Eight end plates a year are wanted for the horizontal tail planes of a towed sonar body, two on each body. They should keep water from spilling round the plane's tip, so that a short plane steers better. The plane is an aluminium foil with a 220 mm chord, about 41 thick, and its tip lies 545 from the body's centreline. It swings 25 degrees each way about a stock that lies 66 behind its nose. When the body is hauled aboard it passes between walls 594 from the same centreline. Towing speed reaches 10 knots in sea water.

The plate has to stand out all round the foil without adding much span. I make it an ellipse, 270 × 150 mm, centred on the chord. It reaches 25 mm past the nose and the tail, and about 51 mm above and below the thickest part, rising to 58 mm farther aft. A smooth outline has no corner to catch weed or a line.

It is 5 mm thick, which leaves 44 mm to the wall during recovery. At 10 knots the full dynamic pressure is 13.5 kN/m². On the 58 mm overhang that gives 0.0135 × 58²/2 = 23 N mm per mm of width, and 23 × 6/5² = 5.5 N/mm², so the thickness is ample.

Laser-cut 5052-H32 welds to the aluminium foil and is painted white. The ellipse is symmetric about the chord, so one blank fits both planes.

The part in CadQuery (millimetres):

```python
"""Plane tip. The origin is on the stock's axis at the foil's tip, 545 from the body's centreline; x runs aft and z outboard."""

import cadquery as cq

FIN_CHORD = 220
END_PLATE_T = 5

chord = FIN_CHORD
high = 150

result = (
    cq.Workplane("XY")
    .center(0.2 * chord, 0)
    .ellipse(chord / 2 + 25, high / 2)
    .extrude(END_PLATE_T)
)
```
